This double gear links a motor to the brush roller of a vacuum robot, at 6:1 overall.

Datum: the inner face of the roller's gear, measured toward the cover.

- It turns on a fixed 2 mm steel pin, 19.2 mm from the motor shaft and 18.6 mm from the roller's axis.
- Motor pinion: 12 teeth, module 0.6, shift +0.35, at 7.5 to 12 mm.
- Roller gear: 36 teeth, module 0.6, no shift, at 0 to 5 mm. Beyond it a 4 mm stub continues along its axis.
- Thrust faces: a boss at −0.3 mm; a ring on the cover at 11.4 mm, 6.6 mm across, sunk in its middle over 4.6 mm.
- Case wall 16.5 mm from the pin.
- Roller torque up to 0.18 N m; motor at 7,200 rpm; greased.
- Yearly need: 60,000.

The centres settle the teeth: 52 against the pinion and 26 against the roller gear, which gives 52/12 × 36/26 = 6. At 0.18 N m the small wheel carries 16.7 N over 5 mm of width, light work for acetal, which also runs well on a steel pin.

The 52-tooth wheel has a shift of −0.35 to match the pinion. Its tip radius is 16 mm, so it passes the roller gear's stub with 0.6 mm to spare. It is 3.2 mm wide and lies wholly within the pinion's length.

The small wheel is 8 mm long, though its mate needs only 5, because it also spaces the large wheel out to the pinion. A ring-shaped hollow 7 mm deep leaves about 1.8 mm under its teeth, so that they cool evenly and stay round. A 1 mm recess thins the large wheel's web.

The gear is gated at the hub, which fills the teeth evenly. What is left of the gate turns in the cover's sunk middle.

The model, in CadQuery:

```python
"""Roller cluster."""

import math
import cadquery as cq

DRAFT = 0.6
LEAD = 0.4  # chamfer that leads a pin, bush or shaft into its seat
MODULE = 0.6
PINION_TEETH = 12
SHIFT = 0.35
BACKLASH = 0.1
CLUSTER_BORE = 2.15
ROLLER_TEETH = (PINION_TEETH, 52, 26, 36)


def polar(r, angle, about=(0, 0)):
    return about[0] + r * math.cos(math.radians(angle)), about[1] + r * math.sin(math.radians(angle))


def teeth(module, count, shift=0.0):
    """Involute spur teeth of 20 degrees with fully rounded roots, one tooth on +x."""
    pitch = module * count / 2
    base, tip, root = pitch * math.cos(math.radians(20)), pitch + module * (1 + shift), pitch - module * (1.3 - shift)
    tip -= 0.08 * module * (shift > 0)
    involute = lambda r: math.tan(a := math.acos(base / r)) - a
    thick = module * (math.pi / 2 + 2 * shift * math.tan(math.radians(20))) - BACKLASH / 2
    half = lambda r: math.degrees(thick / (2 * pitch) + involute(pitch) - involute(max(r, base)))
    foot, step = max(base, root + 0.35 * module), 360 / count
    radii = (foot, (foot + tip) / 2, tip)
    profile = cq.Workplane("XY").moveTo(*polar(foot, -half(foot)))
    for turn in (k * step for k in range(count)):
        up, down = ([polar(r, turn + side * half(r)) for r in radii] for side in (-1, 1))
        profile = (
            profile.threePointArc(up[1], up[2])
            .lineTo(*down[2])
            .threePointArc(down[1], down[0])
            .threePointArc(polar(root, turn + step / 2), polar(foot, turn + step - half(foot)))
        )
    return profile.close()


CLUSTER_W = 3.2


def make_roller_cluster():
    gear = teeth(MODULE, ROLLER_TEETH[2]).extrude(8)
    gear = gear.union(teeth(MODULE, ROLLER_TEETH[1], -SHIFT).extrude(CLUSTER_W).translate((0, 0, 8)))

    # drafted ring pocket from below
    slope = 7 * math.tan(math.radians(DRAFT))
    ring = (
        cq.Workplane("XZ")
        .polyline([(2.6, 0), (5.2, 0), (5.2 - slope, 7), (2.6 + slope, 7)])
        .close()
        .revolve(360, (0, 0), (0, 1))
    )
    # shallow recess in the top face
    recess = cq.Workplane("XY", origin=(0, 0, 10.2)).circle(12.5).circle(3).extrude(CLUSTER_W - 2.2)

    # bore and its lead-in
    bore = cq.Workplane("XY").circle(CLUSTER_BORE / 2).extrude(8 + CLUSTER_W)
    lead_in = (
        cq.Workplane("XZ")
        .polyline([(0, 0), (CLUSTER_BORE / 2 + LEAD, 0), (CLUSTER_BORE / 2 - 0.1, LEAD + 0.1), (0, LEAD + 0.1)])
        .close()
        .revolve(360, (0, 0), (0, 1))
    )
    return gear.cut(ring).cut(recess).cut(bore).cut(lead_in)


result = make_roller_cluster()
```
